On each end of a servo motor's stator tooth, an insulator keeps 60 turns of 0.45 mm wire off the steel, at 560 V and winding heat, inside cast resin. With radii from the motor's axis and heights from the stack's end, the tooth is 5.2 mm wide from radius 16.2 to 21.1 mm, its shoe 8.8 mm wide from 15.1 to 16.2 mm, and the yoke beyond has a 1.5 mm hole at 22.9 mm; at the rear end only, two 1.02 mm terminal pins stand at radius 22.8 mm, 10° either side of the tooth, and a circuit board rests at 8 mm. The same part serves at the front, its pin holes empty. Everything must clear a 49 mm tube. At the front, in line with one tooth, a rib in the tube keys the stator: it is 5.8 mm wide with corners rounded 0.4 mm, reaches in to 23.2 mm from the axis and starts at a height of 1.5 mm. The neighbouring tooth, 40° round, slides past along the shaft with a tongue 0.8 mm proud of the joint at radius 23.7 mm; the yearly need is 216,000.

216,000 a year and this much detail mean injection moulding. PBT with 30% glass, V0 grade, insulates and holds the pins.

- **Saddle:** 2.8 mm high over the tooth, its edges rounded 0.8 mm so that the wire bends gently.
- **Flanges:** 6 mm high at shoe and yoke, to hold the turns in.
- **Hold:** a 1.58 mm peg presses into the 1.5 mm hole. One peg could turn, so two horns reach 2 mm down beside the shoe.
- **Pins:** two towers with 0.94 mm holes, 3 mm deep, grip the pins.
- **Board:** a post rises to 8 mm and carries it.
- **Room:** the base ends at 48.4 mm diameter, inside the tube, and is 14 mm wide, which lets the next tooth's tongue slide past. The tube's rib starts 0.3 mm above the base and stands between the towers, 0.14 mm from each and 0.3 mm from the post.

The mould opens along the shaft and parts at the face on the stack. The tall walls have 0.6° of draft.

CAD program (FreeCAD, mm):

```python
"""Tooth insulator. Pressed onto the stack's end: the peg holds it, and two horns beside the shoe keep it from turning."""

import math
import FreeCAD as App
import Part
from FreeCAD import Vector

STATOR_BORE = 30.2
TOOTH_W, SHOE_W = 5.2, 8.8
SLOT_FROM = 16.2
SLOT_TO = 21.1
PEG_AT = 22.9
PEG_D = 1.58
PEG_L = 2
HORN_W, HORN_PLAY = 0.8, 0.02
CAP_D, CAP_W, CAP_BASE, CAP_WALL, CAP_DRAFT = 48.4, 14, 1.2, 1.2, 0.6  # passes the next tooth's tongue
SADDLE_H, SADDLE_R = 2.8, 0.8
CAP_WALL_H, CAP_H, CAP_POST = 6, 8, (1.8, 3)
PIN_CIRCLE_R, PIN_ANGLE, PIN_TOWER = 22.8, 10, 2.66
PIN_HOLE = 0.94
PIN_SUNK = 3
UP, DOWN = Vector(0, 0, 1), Vector(0, 0, -1)


def lean(depth, angle):
    return depth * math.tan(math.radians(angle))


def polar(radius, angle):
    return radius * math.cos(math.radians(angle)), radius * math.sin(math.radians(angle))


def drafted_block(x, length, width, height):
    """Block from x outwards, centred on y, its four sides leaning in by the draft."""
    d = lean(height, CAP_DRAFT)
    wedge = Part.makeWedge(x, 0, -width / 2, -width / 2 + d, x + d,
                           x + length, height, width / 2, width / 2 - d, x + length - d)
    return wedge.rotated(Vector(0, 0, 0), Vector(1, 0, 0), 90)  # a wedge narrows along y


PIN_PLACES = [polar(PIN_CIRCLE_R, side * PIN_ANGLE) for side in (-1, 1)]

inner, span = SLOT_FROM - STATOR_BORE / 2 - 0.1, SHOE_W + 2 * (HORN_PLAY + HORN_W)

# the seams of the rim and the towers are turned inwards, so that their faces stay whole
rim = Part.makeCylinder(CAP_D / 2, CAP_BASE).rotated(Vector(0, 0, 0), UP, 180)
base = Part.makeBox(CAP_D, CAP_W, CAP_BASE, Vector(SLOT_TO, -CAP_W / 2, 0)).common(rim)

# outer flange with two pin towers
flange = drafted_block(SLOT_TO, CAP_WALL, CAP_W, CAP_WALL_H)
towers = [
    Part.makeCone(PIN_TOWER / 2, PIN_TOWER / 2 - lean(CAP_WALL_H, CAP_DRAFT), CAP_WALL_H, Vector(x, y, 0))
    .rotated(Vector(x, y, 0), UP, 180)
    for x, y in PIN_PLACES
]

# post that carries the board
post = drafted_block(SLOT_TO, CAP_POST[0], CAP_POST[1], CAP_H)

# inner flange
inner_flange = drafted_block(SLOT_FROM - inner, inner, span, CAP_WALL_H)

saddle = Part.makeBox(SLOT_TO - SLOT_FROM + 1, TOOTH_W, SADDLE_H, Vector(SLOT_FROM - 0.5, -TOOTH_W / 2, 0))
saddle = saddle.makeFillet(
    SADDLE_R,
    [e for e in saddle.Edges if e.CenterOfMass.z > SADDLE_H - 0.001 and e.BoundBox.XLength > 1],
)

peg = Part.makeCylinder(PEG_D / 2, PEG_L, Vector(PEG_AT, 0, 0), DOWN)
horns = [
    Part.makeBox(inner, HORN_W, PEG_L, Vector(SLOT_FROM - inner, y, -PEG_L))
    for y in (-span / 2, span / 2 - HORN_W)
]

cap = base.multiFuse([flange, *towers, post, inner_flange, saddle, peg, *horns])
pin_holes = [Part.makeCylinder(PIN_HOLE / 2, PIN_SUNK, Vector(x, y, CAP_WALL_H), DOWN) for x, y in PIN_PLACES]
cap = cap.cut(pin_holes).removeSplitter()

# the peg's rim and the horns' edges that face the shoe
tips = [e for e in cap.Edges if e.CenterOfMass.z < -PEG_L + 0.001]
lead_ins = [
    e for e in tips
    if isinstance(e.Curve, Part.Circle) or abs(abs(e.CenterOfMass.y) - (span / 2 - HORN_W)) < 0.001
]
cap = cap.Solids[0].makeChamfer(0.2, lead_ins)

result = cap
Part.show(result)
```
